Design the shaft that joins a small motor's rotor to a spray disc at 20,000 rpm. Stations run from the disc-end tip at 0.

The disc's hub covers 5.8 to 17. Its bore is a 1:5 cone, 5.95 mm at 17, down to 10; from there to 5.8 it is a slot 3.18 mm wide and 4.1 long. A washer and a 4 mm high M3 lock nut clamp it from below.

A seal lip runs at 23.5 and should meet a hard, smooth surface. A 6 mm bore bearing sits at 26.5 to 31.5, pushed on from the disc end. The rotor's hub, bore 5.99, sits at 32.5 to 37, and a 4 mm bore bearing at 52 to 56, both from the other end.

Peak torque is 0.077 N m. The disc may take 15 N sideways at station 8, and a spring loads the bearings with 12 N. Spray reaches the disc end.

The seal wants a hard surface and the spray wants stainless, so 420 serves: turned with stock, induction hardened clear of the thread, then ground between centres so that cone and bearing seats share one axis. Plain ends would give the grinder's centres no seat, so each end has a 60° centre hole, 1.9 mm deep, with a 0.8 mm pilot and a 1.7 mm mouth. The mouth fits the 2.2 mm face that the chamfer leaves on the thread's end, with 0.25 mm to spare all round.

A collar 7.5 mm across and 1 mm thick separates the lower bearing from the rotor, and each is pressed against its own side. Below the bearing the shaft drops to 5.95 mm, so the ring slides freely over the seal's land. Between rotor and upper bearing it is necked to 5 mm, which keeps the long middle out of the grinding.

The cone seats the hub without play. Under it a 3.9 mm stub has two flats 3.1 mm apart, which take the torque, and the M3 thread ends in a relief.

Bending stress is highest at the start of the neck. Fifteen newtons at the disc put 12.6 N on the upper bearing, and 210 N mm there gives 17 MPa.

The model, in FreeCAD:

```python
"""Shaft."""

import FreeCAD as App
import Part
from FreeCAD import Vector

DISC_Z = 5
HOUSING_Z = 23
LEAD_IN = 0.3
M3 = 3
BOSS_H = 9
SPOT_DEPTH = 0.9
SLINGER_T = 3
HUB_PROUD = 0.1
TAPER, TAPER_L, TAPER_SHORT = 1 / 5, 7, 0.5  # cone 1:5, DIN 254
FLATS = 3.1
STUB_D = 3.9
FLOOR_T = 8.5
LOWER_BEARING, UPPER_BEARING = (6, 13, 5), (4, 9, 4)  # bore, outside, width: 686 and 684
STACK_H = 12
END_TURN_ROOM = 3
BELL_HUB_H = 4.5
SHAFT_D, SHAFT_COLLAR_D, SHAFT_COLLAR_H, SHAFT_NECK_D = LOWER_BEARING[0], 7.5, 1, 5
SEAL_LAND_D = SHAFT_D - 0.05  # the bearing passes over it freely
THREAD_L, RELIEF_D, RELIEF_W = 6.2, 2.3, 1  # M3 end
CENTRE_D, CENTRE_PILOT_D, CENTRE_L = 1.7, 0.8, 1.9  # 60 degree centre holes, for grinding
HUB_Z = DISC_Z + SPOT_DEPTH - HUB_PROUD
HUB_L = DISC_Z + BOSS_H + SLINGER_T - HUB_Z
TAPER_Z = HUB_Z + HUB_L
STUB_Z = TAPER_Z - TAPER_L + TAPER_SHORT
SHOULDER_Z = HOUSING_Z + FLOOR_T
LOWER_BEARING_Z = SHOULDER_Z - LOWER_BEARING[2]
BELL_Z = SHOULDER_Z + SHAFT_COLLAR_H
BELL_L = BELL_HUB_H + END_TURN_ROOM + STACK_H
STATOR_Z = BELL_Z + BELL_L - STACK_H
UPPER_BEARING_Z = STATOR_Z + STACK_H
SHAFT_L = UPPER_BEARING_Z + UPPER_BEARING[2]


def half_section(corners):
    """A face to revolve about Z. A corner is (radius, z), or (radius, z, chamfer)."""
    points = []
    for i, (r, z, *size) in enumerate(corners):
        corner = Vector(r, 0, z)
        if size:
            for neighbour in (corners[i - 1], corners[i + 1]):
                direction = Vector(neighbour[0], 0, neighbour[1]) - corner
                points.append(corner + direction.normalize() * size[0])
        else:
            points.append(corner)
    return Part.Face(Part.makePolygon(points + points[:1]))


def taper_r(z):
    """The radius of the shaft's cone at station z."""
    return (SEAL_LAND_D - TAPER * (TAPER_Z - z)) / 2


r, land, journal = SHAFT_D / 2, SEAL_LAND_D / 2, UPPER_BEARING[0] / 2
mouth, pilot = CENTRE_D / 2, CENTRE_PILOT_D / 2
centre = [(0, CENTRE_L), (pilot, CENTRE_L), (pilot, (mouth - pilot) * 3 ** 0.5), (mouth, 0)]  # from the pilot's bottom to the end face
shaft = half_section([
    *centre, (M3 / 2, 0, 0.4), (M3 / 2, THREAD_L - RELIEF_W), (RELIEF_D / 2, THREAD_L - RELIEF_W), (RELIEF_D / 2, THREAD_L),
    (STUB_D / 2, THREAD_L), (STUB_D / 2, STUB_Z), (taper_r(STUB_Z), STUB_Z), (land, TAPER_Z), (land, LOWER_BEARING_Z - 1),
    (r, LOWER_BEARING_Z), (r, SHOULDER_Z), (SHAFT_COLLAR_D / 2, SHOULDER_Z), (SHAFT_COLLAR_D / 2, BELL_Z), (r, BELL_Z),
    (r, BELL_Z + BELL_HUB_H + LEAD_IN, LEAD_IN), (SHAFT_NECK_D / 2, BELL_Z + BELL_HUB_H + LEAD_IN), (SHAFT_NECK_D / 2, UPPER_BEARING_Z),
    (journal, UPPER_BEARING_Z), (journal, SHAFT_L, LEAD_IN),
    *[(x, SHAFT_L - z) for x, z in reversed(centre)]]).revolve(Vector(0, 0, 0), Vector(0, 0, 1), 360)

# the flats that drive the hub
flat = Part.makeBox(1, STUB_D, STUB_Z - 0.1, Vector(FLATS / 2, -STUB_D / 2, 0))
shaft = shaft.cut([flat, flat.rotated(Vector(0, 0, 0), Vector(0, 0, 1), 180)])

result = shaft
Part.show(result)
```
